A terminal box stands on top of a motor, half on its frame and half on a cast bracket whose pad is 1.1 mm higher than the frame, and this piece makes up the difference so that a flat gasket can seal to IP55. Measured from the joint of frame and bracket, the box begins 8.2 mm in front, 16.2 mm wide, and widens evenly to 17.8 mm at 6.4 mm behind; a 12 mm wide tongue of the pad starts at the joint and the full pad 2 mm behind it. A circuit board's tab, 10 mm wide and 1 mm thick, rises 3.6 mm in front of the joint, give or take 0.5 mm; the frame's top is flat only as far as 6.5 mm on one side, then slopes away at 45°, it gets close to 100 °C, and 10,000 are needed a year.

The piece is a flat filler, 1.1 mm thick, so that its top is level with the pad. Live terminals and the heat suggest flame-retardant PBT with glass fibre, and a plain two-plate mould forms it in one shot.

Its outline follows the box. At the rear it has two legs that reach past the joint on both sides of the tongue, with 0.1 mm of play, and stop 0.05 mm short of the full pad. The gasket therefore finds no wide gap to cross.

The tab passes through a slot of 10.8 by 2.2 mm. That takes the board's 0.5 mm either way and leaves another 0.1 mm. Between slot and tongue a 2.4 mm bridge ties the piece together.

It is bedded in silicone sealant, which closes the seams and peels off for service. On the sloping side the base overhangs the flat by about 2 mm, and the sealant has to fill that wedge.

The part in CadQuery (millimetres):

```python
"""Terminal base.

X runs rearward from the box's front edge, 8.2 mm in front of the joint of frame and bracket; Z runs up from the frame's top.
"""

import cadquery as cq

side = 25
half = side / 2
flange_t = 5
stator_len = 33
bracket_t = 6.4
stator_at = flange_t
bracket_at = stator_at + stator_len
cover_at = bracket_at + bracket_t
sheets = 60
sheet_t = 0.35
stack_len, stack_at = sheets * sheet_t, 10.2
insulator_h = 2.7
ring_board_t = 1
ring_board_at = stack_at + stack_len + insulator_h
tab_w = 10
stack_play = 0.5  # what the board may lie off its station, with room to the bracket and in the terminal base
pad_from, pad_half, pad_top, tongue_half = 2, 8.9, 13.6, 6
box_at, box_front_half, box_r = 29.8, 8.1, 1.2
box_len = cover_at - box_at
base_t = pad_top - half


def box_half(x):
    """The box widens from its front edge to the bracket's pad."""
    return box_front_half + (pad_half - box_front_half) * x / box_len


length = bracket_at + pad_from - box_at - 0.05
base = (
    cq.Workplane("XY")
    .polyline([
        (0, -box_half(0)),
        (length, -box_half(length)),
        (length, box_half(length)),
        (0, box_half(0)),
    ])
    .close()
    .extrude(base_t)
)
base = base.edges("|Z").edges("<X").fillet(box_r)
base = base.edges("|Z").edges(">X").fillet(0.3)

# It straddles the bracket's tongue and the winding board's tab
tongue = (
    cq.Workplane("XY", origin=(bracket_at - box_at - 0.1, 0, 0))
    .box(length, 2 * tongue_half + 0.2, base_t, centered=(False, True, False))
)
tab = (
    cq.Workplane("XY", origin=(ring_board_at + ring_board_t / 2 - box_at, 0, 0))
    .box(ring_board_t + 2 * stack_play + 0.2, tab_w + 0.8, base_t, centered=(True, True, False))
    .edges("|Z")
    .fillet(0.3)
)

result = base.cut(tongue).cut(tab)
```
